This part holds the drive shaft of a robot's track sprocket and passes the track's pull, up to 3.7 kN at 104 mm outboard, into a steel plate whose outer face is the datum. The plate is 16 mm thick, with a 90 mm bore and eight M8 threads on a 120 mm circle; two 35 x 72 x 17 mm ball bearings lie from -21 to -4 mm and from 47 to 64 mm, their inner rings held 51 mm apart by a spacer, and a 55 x 72 x 8 mm shaft seal lies from 66 to 74 mm. A 104 mm hub flange turns from 81.5 mm outward and must pass the screw heads when the unit is built up on the bench, room inboard ends at -26 mm, and 40 a year will work in mud.

Bearings, seal and plate share one axis, so the housing is turned from a sawn 6061-T6 blank and drilled in a jig. An 89.95 mm spigot centres it in the plate, and a flange 140 mm across and 12 mm thick takes the eight screws. Their 13 mm heads start 53.5 mm from the axis, just outside the hub flange's 52 mm radius, so a hex key still reaches them with the hub in place.

The outer bearing carries 1.7 times the track's pull, about 6.3 kN, and has a 9 mm wall round it. Both seats are 71.97 mm, a light press for the 72 mm rings, and the outer one runs on to hold the seal. Between them the bore narrows to 64 mm. These shoulders are 50.7 mm apart, 0.3 mm less than the spacer, so tightening the shaft clamps the inner rings without squeezing the balls.

The part in CadQuery (millimetres):

```python
"""Bearing housing. Its axis is z, which points outboard; the plate's outer face, the datum, lies at z = 86."""

import cadquery as cq

DRIVE_PLATE_Y = 642
B6207 = (35, 46, 72, 17, 1)
SEAT_PRESS = 0.03
DRIVE_Y = 572
DRIVE_PLATE_T = 16
DRIVE_PLATE_Z = DRIVE_PLATE_Y - DRIVE_Y
HOUSING_Z = DRIVE_PLATE_Z + DRIVE_PLATE_T
HOUSING_START, HOUSING_END, HOUSING_D, HOUSING_BORE, HOUSING_FLANGE_D, HOUSING_FLANGE_T = 62, 160, 90, 64, 140, 12
HOUSING_SCREWS = (120, 8, 22.5)  # circle, number, first angle: their heads pass the hub's flange
HOUSING_SEAT = B6207[2] - SEAT_PRESS
BEARING_Z = (65, 133)
END_FLOAT = 0.3
CLEAR = {3: 3.4, 4: 4.5, 5: 5.5, 6: 6.6, 8: 9, 10: 11, 12: 13.5}


def turned(outside, inside):
    """The half section of a round piece, from its outside and inside as (diameter, z), both with z rising."""
    return cq.Workplane("XZ").polyline([(d / 2, z) for d, z in [*outside, *inside[::-1]]]).close()


BEARING_HOUSING = (
    [(HOUSING_D - 2, HOUSING_START), (HOUSING_D - 0.05, HOUSING_START + 1), (HOUSING_D - 0.05, HOUSING_Z), (HOUSING_FLANGE_D, HOUSING_Z), (HOUSING_FLANGE_D, HOUSING_Z + HOUSING_FLANGE_T),
     (HOUSING_D, HOUSING_Z + HOUSING_FLANGE_T), (HOUSING_D, HOUSING_END - 2), (HOUSING_D - 4, HOUSING_END)],
    [(HOUSING_SEAT + 2, HOUSING_START), (HOUSING_SEAT, HOUSING_START + 1), (HOUSING_SEAT, BEARING_Z[0] + B6207[3] + END_FLOAT), (HOUSING_BORE, BEARING_Z[0] + B6207[3] + END_FLOAT), (HOUSING_BORE, BEARING_Z[1]),
     (HOUSING_SEAT, BEARING_Z[1]), (HOUSING_SEAT, HOUSING_END - 1), (HOUSING_SEAT + 2, HOUSING_END)])

housing = turned(*BEARING_HOUSING).revolve(360, (0, 0, 0), (0, 1, 0))

pcd, count, start = HOUSING_SCREWS
screw_holes = (
    cq.Workplane("XY", origin=(0, 0, HOUSING_Z))
    .polarArray(pcd / 2, start, 360, count)
    .circle(CLEAR[8] / 2)
    .extrude(HOUSING_FLANGE_T)
)

result = housing.cut(screw_holes)
```
